This is the outer cover of the right knee drive on a walking exoskeleton, 20 a year. Datum: the knee axis, in the frame's inboard face. Figures run outboard, rearward and up.

The frame's rim is 31 mm outboard. It is bounded by faces 16 and 89 mm rearward, and ends 221 mm up. Below, it is rounded about the axis, at 36 mm in front and 65 mm underneath, and a slope 30° off the rear face joins it to that face through a 40 mm radius. A 25 mm round centred at (rearward, up) -1, -40 joins the front to the underside, and a 10 mm hollow centred at 6, 46 joins it to the 16 mm face. M3 threads, 8 mm deep, lie at (rearward, up) 21, 208; 84, 212; 81, 22; and -15, -52. A sensor's screw heads over the axis reach 48.7 mm outboard. At the top, a motor cap continues your surface, 57 mm outboard with 14 mm rounded edges.

A 7 mm cable enters 126 mm up, at the rear outboard edge, pointing 25° rearward of straight outboard. Its snap-in bushing needs a 12.7 mm hole with flats 11.4 mm apart in a 2 mm wall, and 10 mm of depth. Your part may stand out at most 3 mm to the rear: a seated wearer rests on that face.

A hollow, curved shell wanted twenty times a year is a print, and PETG is tough enough for knocks against furniture. The skin is 2 mm.

Over the joint the cover is flat at 51 mm, so its inside clears the sensor's screws by 0.3 mm. That is tight, and a warped print will show there first. Higher up it swells through 120 mm curves to 57 mm and meets the motor cap flush, with the same 14 mm edge.

Each M3 screw sits in a 10 mm boss on a 6 mm thick seat. A 12 mm screw then has 6 mm in the frame. The 6.4 mm recesses are open outboard and to the side, so a key reaches every head.

The bushing can't snap into a rounded edge, so a 19 mm boss stands 3 mm proud of it and offers a flat face, 2 mm thick, with the flatted hole. The boss is hollow behind, and gives the bushing its depth. Turned 25° from straight outboard, it stands only about 1.5 mm behind the rear face, and the cable leaves to the side.

The part in FreeCAD (millimetres):

```python
"""Right knee cover."""

import math
import FreeCAD as App
import Part
from FreeCAD import Vector

CLEAR = {3: 3.4, 4: 4.5, 5: 5.5, 6: 6.6}
SEAM = 31
COVER_TOP, SWELL, COVER_EDGE, SKIN = 51, 57, 14, 2
FRONT, REAR, FRAME_END, NOSE, BELLY, HEEL, SLOPE = 16, 89, 221, 36, 65, 40, 30
COVER_SCREWS, COVER_NOTCHES, COVER_SEAT = [(21, 208), (84, 212), (81, 22), (-15, -52)], (180, 0, -22, 221), 37
BOSS, RECESS = 10, 6.4  # round an M3 head in a printed cover
INLET_Z, INLET_ANGLE, INLET_SEAT, INLET_BOSS, INLET_HOLE, RELIEF = 126, 25, 17, 19, (12.7, 11.4), -9.9  # the cable enters the cover from the side, clear of a seat
YZ = App.Placement(Vector(), App.Rotation(Vector(1, 1, 1), 120))
ZX = App.Placement(Vector(), App.Rotation(Vector(1, 1, 1), 240))


def sin(a):
    return math.sin(math.radians(a))


def cos(a):
    return math.cos(math.radians(a))


def tangent(a, b):
    """The straight from circle a to circle b. A circle is (x, y, r); r is positive where the path turns left."""
    way = math.atan2(b[1] - a[1], b[0] - a[0]) - math.asin((b[2] - a[2]) / math.dist(a[:2], b[:2]))
    return [Vector(x + r * math.sin(way), y - r * math.cos(way), 0) for x, y, r in (a, b)]


def loop(circles):
    """The face inside a belt that runs round the circles."""
    following = [*circles[1:], circles[0]]
    lines = [tangent(a, b) for a, b in zip(circles, following)]
    edges = []
    for (p, q), (s, t), (x, y, r) in zip(lines, [*lines[1:], lines[0]], following):
        edges.append(Part.LineSegment(p, q).toShape())
        if (s - q).Length > 1e-5:
            outward = (q - p).normalize() - (t - s).normalize()
            middle = Vector(x, y, 0) + outward.normalize() * abs(r)
            edges.append(Part.Arc(q, middle, s).toShape())
    return Part.Face(Part.Wire(edges))


def slot(a, b, w):
    return loop([(*a, w / 2), (*b, w / 2)])


def slab(face, plane, low, high):
    solid = face.translated(Vector(0, 0, low)).extrude(Vector(0, 0, high - low))
    return solid.transformed(plane.toMatrix())


def pegs(plane, spots, d, low, high):
    return [Part.makeCylinder(d / 2, high - low, Vector(x, y, low)).transformed(plane.toMatrix()) for x, y in spots]


def notches(plane, spots, angles, width, low, high):
    """Slots that run from spots out through the rim."""
    return [
        slab(slot((x, y), (x + 25 * cos(a), y + 25 * sin(a)), width), plane, low, high)
        for (x, y), a in zip(spots, angles)
    ]


AXIS = [(0, 0)]
INLET_AT = (
    App.Placement(
        Vector(COVER_TOP - COVER_EDGE, REAR - COVER_EDGE, INLET_Z),
        App.Rotation(Vector(0, 0, 1), INLET_ANGLE - 90),
    )
    * ZX
    * App.Placement(Vector(0, 0, INLET_SEAT), App.Rotation())
)


def drive_outline(inset, end):
    heel = (REAR - HEEL, ((REAR - HEEL) * cos(SLOPE) + HEEL - BELLY) / sin(SLOPE), HEEL)
    circles = [(6, 46, -10), (0, 0, NOSE), (-1, 25 - BELLY, 25), (0, 0, BELLY), heel]
    return loop([(REAR - inset, end, 0), (FRONT + inset, end, 0), *[(y, z, r - inset) for y, z, r in circles]])


def cover_body(inset):
    """The cover's skin, or the room inside it: flat over the joint, swelling toward the motor."""
    top, swell, low, end = COVER_TOP - inset, SWELL - inset, SEAM - 5, FRAME_END + 30
    side = loop([
        (-80, low, 0),
        (end, low, 0),
        (end, swell, 0),
        (FRAME_END - 3, SWELL - 120, 120 - inset),
        (150, COVER_TOP + 120, -120 - inset),
        (-80, top, 0),
    ])
    body = slab(drive_outline(inset, end), YZ, low, SWELL + 5)
    body = body.common(slab(side, ZX, -50, 100)).removeSplitter()
    rim = [e for e in body.Edges if e.BoundBox.XMin > top - 0.1 and e.BoundBox.YLength < REAR - FRONT - 10]
    return body.makeFillet(COVER_EDGE - inset, rim)


def make_left_drive_cover():
    room = cover_body(SKIN).cut(notches(YZ, COVER_SCREWS, COVER_NOTCHES, BOSS, SEAM - 5, SWELL))
    cover = cover_body(0).cut(room)
    cover = cover.common(Part.makeBox(SWELL + 1 - SEAM, 150, FRAME_END + 80, Vector(SEAM, -50, -80)))
    cover = cover.cut(pegs(YZ, COVER_SCREWS, CLEAR[3], SEAM, COVER_SEAT))
    cover = cover.cut(notches(YZ, COVER_SCREWS, COVER_NOTCHES, RECESS, COVER_SEAT, SWELL + 1))
    return cover.removeSplitter()


def flatted(d, flats, low, high):
    bar = Part.makeCylinder(d / 2, high - low, Vector(0, 0, low))
    return bar.common(Part.makeBox(2 * d, flats, high - low, Vector(-d, -flats / 2, low)))


def make_left_knee_cover():
    """The drive cover with a boss for the cable's snap-in bushing."""
    boss = Part.makeCylinder(INLET_BOSS / 2, -RELIEF, Vector(0, 0, RELIEF))
    boss = boss.makeFillet(1, [e for e in boss.Edges if e.CenterOfMass.z > -0.1])
    boss = boss.transformed(INLET_AT.toMatrix()).cut(cover_body(SKIN / 2))
    cover = make_left_drive_cover().fuse(boss).removeSplitter()
    cover = cover.cut(pegs(INLET_AT, AXIS, INLET_BOSS - 2 * SKIN, RELIEF, -SKIN))
    cover = cover.cut(flatted(*INLET_HOLE, -SKIN, 0).transformed(INLET_AT.toMatrix()))
    return cover.removeSplitter()


shape = make_left_knee_cover()

result = shape.mirror(Vector(0, 0, 0), Vector(1, 0, 0))
Part.show(result)
```
